- A robot's gripper holds a plastic housing, 80 long, 38 wide and 30 high, by its two ends, while another part is pushed into it from above. Two of these fingers do it.
- Datum: middle of the jaw's face; x away from the gripper's middle, z out of the jaw, mm.
- Jaw: 26 x 38, M5 threads at (0, ±12), 3 mm dowels at (-9, ±12), standing 3 proud.
- The housing's end face lies at x 15, its square-edged underside at z 21.
- The jaw closes with up to 125 N. The push presses the housing toward the jaw.
- Yearly need: 600.

The housing's end lies 2 mm beyond the jaw's edge, so the finger is an angle: a 10 mm base on the jaw, and a wall outside it that reaches round the housing's end. The wall is 38 mm wide like the housing, and 48 high, so it covers 27 of the housing's 30 mm.

Friction alone shouldn't take the joining push. Below z 21 the wall is 3 mm thicker, and this ledge backs the housing. Its inner corner is cut square, since the housing's edge is.

Above the ledge the wall is 8 mm thick. With all 125 N at its top edge it sees 125 × 27 / 405 = 8 MPa. Where wall and base meet, a radius of 6.5 mm stiffens the corner and stops just over 1 mm short of the screw heads.

It is aluminium bar. The profile is milled with the finger on its side, then the gripping face with it standing, and the holes from below.

The model, in CadQuery:

```python
"""Angle finger. A square ledge backs the housing against the joining push."""

import cadquery as cq

CLEAR = {2: 2.4, 2.5: 2.9, 3: 3.4, 4: 4.5, 5: 5.5, 6: 6.6, 12: 14}
DOWEL, SLIP = {3: 8, 4: 10, 5: 12, 6: 12}, 0.02  # a dowel's length; the play of its free end
JAW_PINS = [(-9, -12), (-9, 12)]
JAW_PIN = 3
JAW = (26, 38, 11)
JAW_SCREWS = [(0, -12), (0, 12)]
BASE, HIGH, WIDE, OUT, T, LEDGE = 10, 48, 38, 15, 8, 3
HOUSING_LIFT = 21

finger = (
    cq.Workplane("XZ")
    .polyline([
        (-JAW[0] / 2, 0),
        (OUT + T, 0),
        (OUT + T, HIGH),
        (OUT, HIGH),
        (OUT, HOUSING_LIFT),
        (OUT - LEDGE, HOUSING_LIFT),
        (OUT - LEDGE, BASE),
        (-JAW[0] / 2, BASE),
    ])
    .close()
    .extrude(WIDE / 2, both=True)
)
finger = finger.edges(">X and <Z").fillet(6)
finger = finger.edges(">X and >Z").fillet(3)
finger = finger.edges(cq.selectors.NearestToPointSelector((OUT - LEDGE, 0, BASE))).fillet(6.5)

jaw_screws = cq.Workplane("XY").pushPoints(JAW_SCREWS).circle(CLEAR[5] / 2).extrude(BASE)
dowel_holes = cq.Workplane("XY").pushPoints(JAW_PINS).circle((JAW_PIN + SLIP) / 2).extrude(DOWEL[JAW_PIN] / 2)

result = finger.cut(jaw_screws).cut(dowel_holes)
```
